On the elbow of a robot arm a rocker swings freely and passes force from one levelling rod to another. It needs a fixed axle, carried from one end only.

Distances run outward from the floor of the arm's recess:
- Recess 62 mm in diameter and 10 mm deep, in aluminium, with six M5 threads 13 mm deep on a 48 mm circle.
- Two taper roller bearings 30 × 55 × 17, the first one's near face at 23 mm, with a 14 mm spacer between them.
- A lock nut M30 × 1.5, 10.7 mm high, clamps the stack.
- A lip seal for a 35 mm shaft runs between 13.5 and 20.5 mm.
- A cover closes the space at 84.8 mm.
- Crash load: 14 kN sideways, at 30 mm.
- Yearly need: 300.

Everything hangs on the root, so the flange fills the recess: 61.98 mm across and 10 mm thick. The crash gives 14 kN × 30 mm = 420 N m at the seat, about 5.8 kN in the most loaded of the six M5 screws. Their heads are sunk 5.5 mm, clear of the rocker.

Beyond the flange the shaft is 35 mm thick for the seal. There the bending is 14 kN × 20 mm over 4,209 mm³, or 67 MPa. The step at 23 mm is the shoulder for the first bearing. The journal is 29.99 mm, so the cones slide on and the nut can set them. A 3 mm wide relief separates it from the M30 × 1.5 thread, which ends at 83.5 mm, just inside the cover.

The shaft is turned from 42CrMo4. The seal's land is hardened against wear and ground together with the journal.

The part in build123d (millimetres):

```python
"""Rocker shaft."""

import math
from collections import namedtuple
from build123d import *

STOCK = 3
SLIP = 0.02
SNUG = 0.01
HEAD_Z = (53, 98)
ROCKER_SHAFT_FLANGE = (62, 10)
ROCKER_CUP_Z = 115
ROCKER_SLEEVE_L = 14
Taper = namedtuple("Taper", "bore od width cup_width roller lean apex reach")
ROCKER_BEARING = Taper(30, 55, 17, 13, 5.9, 14.06, -76.84, 87.45)
INPUT_SEAL = (35, 52, 7)
ROCKER_NUT = (30, 44, 10.7)
PITCH = {3: 0.5, 4: 0.7, 5: 0.8, 6: 1, 8: 1.25, 10: 1.5, 12: 1.75, 16: 2}


def polar(radius, angle, about=(0, 0)):
    return about[0] + radius * math.cos(math.radians(angle)), about[1] + radius * math.sin(math.radians(angle))


def circle(d, count, first=0):
    return [polar(d / 2, first + 360 * k / count) for k in range(count)]


def corners(w, h, about=(0, 0)):
    return [(about[0] + i * w / 2, about[1] + j * h / 2) for i, j in ((1, 1), (-1, 1), (-1, -1), (1, -1))]


def face(x, y, z, out):
    """A plane on a face whose normal is out: "+Z", "-X", ... or a vector."""
    normal = Vector([(1 if out[0] == "+" else -1) * (out[1] == a) for a in "XYZ"]) if isinstance(out, str) else Vector(out)
    along = Vector(0, 0, 1) if abs(normal.X * normal.Y) > 1e-6 else Vector(0, 1, 0) if abs(normal.X) > 0.9 else Vector(1, 0, 0)
    return Plane((x, y, z), along, normal)


Pad = namedtuple("Pad", "face size rise", defaults=(2 * STOCK,))  # a faced circle d, or rectangle (w, h, r)
Seat = namedtuple("Seat", "face d depth lead", defaults=(0.5,))  # a bore, with its lead-in chamfer
Holes = namedtuple("Holes", "face spots d depth kind sink pitch", defaults=("through", None, None))  # kind: through, ream, tap, blind, blind tap, blind ream
ROCKER_SHAFT_SCREWS = circle(48, 6, 30)
ROCKER_SHAFT_BOLTS = Holes(face(0, 0, ROCKER_SHAFT_FLANGE[1], "+Z"), ROCKER_SHAFT_SCREWS, 5.5, ROCKER_SHAFT_FLANGE[1], sink=(9.5, 5.5))


def centre_hole(z):
    return [(3.5, z), (0, z - 3)]


ROCKER_SHAFT_Z = HEAD_Z[1] - ROCKER_SHAFT_FLANGE[1]
ROCKER_SEAT = ROCKER_CUP_Z + ROCKER_BEARING.cup_width - ROCKER_BEARING.width - ROCKER_SHAFT_Z
ROCKER_STACK = ROCKER_SEAT + 2 * ROCKER_BEARING.width + ROCKER_SLEEVE_L
ROCKER_END = ROCKER_STACK + 12.5
ROCKER_SHAFT = [(0, 0), (ROCKER_SHAFT_FLANGE[0] - SLIP, 0, 0.5), (ROCKER_SHAFT_FLANGE[0] - SLIP, ROCKER_SHAFT_FLANGE[1], 0.5), (INPUT_SEAL[0], ROCKER_SHAFT_FLANGE[1]), (INPUT_SEAL[0], ROCKER_SEAT, 0.8),
                (ROCKER_BEARING.bore - SNUG, ROCKER_SEAT), (ROCKER_BEARING.bore - SNUG, ROCKER_STACK - 4), (27.6, ROCKER_STACK - 4), (27.6, ROCKER_STACK - 1),
                (ROCKER_NUT[0], ROCKER_STACK - 1), (ROCKER_NUT[0], ROCKER_END, 1), *centre_hole(ROCKER_END)]


def outline(points):
    """A face through points (x, y), or (x, y, radius) where the corner is round."""
    with BuildSketch() as shape:
        area = sum(a[0] * b[1] - b[0] * a[1] for a, b in zip(points, points[1:] + points[:1]))
        Polygon(*[p[:2] for p in (points if area > 0 else points[::-1])], align=None)
        for x, y, radius in [p for p in points if len(p) > 2]:
            fillet(shape.vertices().sort_by_distance((x, y, 0))[0], radius)
    return shape.sketch


def rounded(w, h, r, about=(0, 0)):
    return outline([(*p, r) for p in corners(w, h, about)])


def turned(profile, on=Plane.XY):
    """A solid of revolution about the plane's normal, through (diameter, z) or (diameter, z, radius)."""
    with BuildPart() as solid:
        revolve(Plane.XZ * outline([(p[0] / 2, *p[1:]) for p in profile]), Axis.Z)
    return solid.part.moved(on.location)


def broken(profile):
    """A turned profile with its chamfers drawn out."""
    points = []
    for before, (d, z, *edge), after in zip(profile[-1:] + profile, profile, profile[1:] + profile[:1]):
        toward = lambda p: (d + 2 * edge[0] * ((p[0] > d) - (p[0] < d)), z + edge[0] * ((p[1] > z) - (p[1] < z)))
        points += [toward(before), toward(after)] if edge else [(d, z)]
    return points


def lathed(profile, *features):
    """A turned piece with its drilled features."""
    with BuildPart() as piece:
        with BuildSketch(Plane.XZ):
            add(outline([(d / 2, z) for d, z in broken(profile)]))
        revolve(axis=Axis.Z)
        if features:
            machine(*features)
    return piece.part


def tap_drill(holes):
    """Diameter and full depth of the drill that goes before a tap."""
    pitch = holes.pitch or PITCH[holes.d]
    return round(holes.d - pitch + 0.01, 1), holes.depth + (2.5 * pitch if holes.kind == "blind tap" else 0)


def cutters(feature):
    """The metal that a machined feature takes away."""
    if isinstance(feature, Pad):
        shape = rounded(*feature.size) if isinstance(feature.size, tuple) else Face(Wire.make_circle(feature.size / 2))
        return [Solid.extrude((feature.face * shape).face(), feature.face.z_dir * feature.rise)]
    if isinstance(feature, Seat):
        d, lead = feature.d, feature.lead
        mouth = [(d, -lead), (d + 2 * lead + 2, 1), (d, 1), (d, STOCK)] if lead else [(d, STOCK)]
        return [turned([(0, -feature.depth), (d, -feature.depth), *mouth, (0, STOCK)], feature.face)]
    d, depth = feature.d, feature.depth
    if feature.kind == "blind tap":
        core, deep = tap_drill(feature)
        end = [(0, -deep - 0.18 * core), (core, -deep), (core, -depth), (d, -depth)]
    elif feature.kind == "blind ream":
        end = [(0, -depth - 1 - 0.18 * d), (d - 0.2, -depth - 1), (d - 0.2, -depth), (d, -depth)]
    elif feature.kind == "blind":
        end = [(0, -depth - 1 - 0.3 * d), (d, -depth - 1)]
    else:
        end = [(0, -depth - 0.5), (d, -depth - 0.5)]
    wide, sunk = feature.sink or (d, 0)
    hole = turned([*end, *([(d, -sunk), (wide, -sunk)] if sunk else []), (wide, STOCK), (0, STOCK)])
    return [hole.moved(feature.face.location * Pos(*spot)) for spot in feature.spots]


def machine(*features):
    """Cuts these features out of the part that is being built."""
    add([cutter for feature in features for cutter in cutters(feature)], mode=Mode.SUBTRACT)


result = lathed(ROCKER_SHAFT, ROCKER_SHAFT_BOLTS)
```
